- Pin on which one cheek of a robot's head hood turns as the head nods, 60 degrees down to 30 up.
- Datum: the face of a servo horn that does not nod. It has an M3 thread in its centre, 7 mm deep.
- A fork ear, 1.5 mm thick with a 6.5 mm hole, lies on the horn.
- The hood cheek is anodised aluminium, 1 mm thick, from 4 to 5 mm off the horn face. Its hole is still to be cut, to suit this part.
- An M3 x 10 screw with a 5.6 mm head clamps the part to the horn. The head must also keep the cheek from springing off.
- Load: 13 N across the pin, when the robot lies on its head.
- Dry, never oiled.
- 2,000 a year.

The pin must stay clamped while the cheek stays free. Its length settles that: 5.2 mm from the horn to the flange puts the flange 0.2 mm beyond the cheek's outer face. The flange is 0.5 mm thick, and the M3 x 10 screw still has 4.3 mm in the horn.

The diameter is caught between two neighbours. The hood's hole has to be smaller than whatever holds the cheek on. A 5 mm pin allows a 5.3 mm hole, which runs freely but which the screw head alone would not surely cover: a 5.6 mm head overlaps it by only 0.15 mm a side, and the smallest head within tolerance, 5.3 mm, not at all. So the pin has a flange at its outer end, 7 mm across, which the head clamps; it overlaps the hole by 0.85 mm a side, and the cheek keeps its 0.2 mm of play. The pin goes in from outside, through the cheek, and also passes the ear's 6.5 mm hole without touching.

With a 3.2 mm bore the wall is 0.9 mm. Pressure on the cheek's edge is 13 N / (5 x 1 mm) = 2.6 MPa.

It is turned from C360 brass bar, which cuts easily and runs dry on aluminium better than aluminium would. The outer edge at each end has a 0.2 mm chamfer.

The part in CadQuery (millimetres):

```python
"""Hood sleeve. The hood turns on it, on the tilt axis."""

import cadquery as cq

M3_CLEAR = 3.2
MINI_HORN = 18
HOOD_X = 23
SPACER_D = 5
SPACER_CHAMFER = 0.2
SLEEVE_L = HOOD_X + 0.2 - MINI_HORN  # from the horn to the flange
FLANGE_D, FLANGE_T = 7, 0.5  # keeps the hood's cheek on; the screw's head alone may be no wider than the cheek's hole

tube = (
    cq.Workplane("XY")
    .circle(SPACER_D / 2)
    .extrude(SLEEVE_L)
    .faces(">Z")
    .workplane()
    .circle(FLANGE_D / 2)
    .extrude(FLANGE_T)
    .faces("<Z or >Z")
    .edges()
    .chamfer(SPACER_CHAMFER)
    .faces(">Z")
    .workplane()
    .hole(M3_CLEAR)
)

result = tube
```
